Eight of these in each pallet truck, 1,200 a year, join the rising battery bay to its lift rams and guide links. Each holds a 20 mm pin whose axis is level and lies 63 mm in front of the bay's flat front wall. The wall runs from 109 mm below that axis to more than 300 mm above it. Lugs work in pairs: one pair straddles a 28 mm ram rod, the other a 25 mm thick link, with 2.5 mm of room on each side. At the relief pressure a ram pushes up with 17.3 kN, shared by its two lugs. When the bay is down, the ram's round end cap, 51 mm across, has its top 27 mm below the pin axis.

A lug takes 8.7 kN upward, 63 mm out from the wall. I cut it from 12 mm S355 plate by laser and weld it on edge to the wall. The pin bore is reamed in line after welding, because one pin passes through several lugs.

The eye has a radius of 21 mm. Beside the 20 mm bore that leaves 2 x 11 x 12 = 264 mm², so 33 MPa. The lower edge runs straight back at 21 mm below the axis, which clears the ram's cap by 6 mm when the bay is down. All the extra depth therefore goes upward: the root reaches 75 mm above the axis and is 96 mm high. The bending moment there is 8.7 kN x 63 mm = 0.55 kN m, or 30 MPa in the plate.

The links load their lugs less, but the same shape serves both, so there is one part to cut and stock.

The part in FreeCAD (millimetres):

```python
"""Pivot lug."""

import math

import FreeCAD as App
import Part
from FreeCAD import Vector

PLATE = 12
PIN = 20
LUG_REACH = 63
LUG_R = 21


def polar(r, angle):
    return Vector(r * math.cos(angle), -PLATE / 2, r * math.sin(angle))


low = Vector(-LUG_REACH, -PLATE / 2, -LUG_R)
high = Vector(-LUG_REACH, -PLATE / 2, 75)

# The lug's round end runs from its lowest point to the tangent from the high corner
start = -math.pi / 2
end = math.atan2(high.z, high.x) - math.acos(LUG_R / math.hypot(high.x, high.z))
arc = Part.Arc(polar(LUG_R, start), polar(LUG_R, (start + end) / 2), polar(LUG_R, end))

profile = Part.Wire([
    Part.LineSegment(low, polar(LUG_R, start)).toShape(),
    arc.toShape(),
    Part.LineSegment(polar(LUG_R, end), high).toShape(),
    Part.LineSegment(high, low).toShape(),
])
part = Part.Face(profile).extrude(Vector(0, PLATE, 0))
hole = Part.makeCylinder(PIN / 2, PLATE, Vector(0, -PLATE / 2, 0), Vector(0, 1, 0))

result = part.cut(hole)
Part.show(result)
```
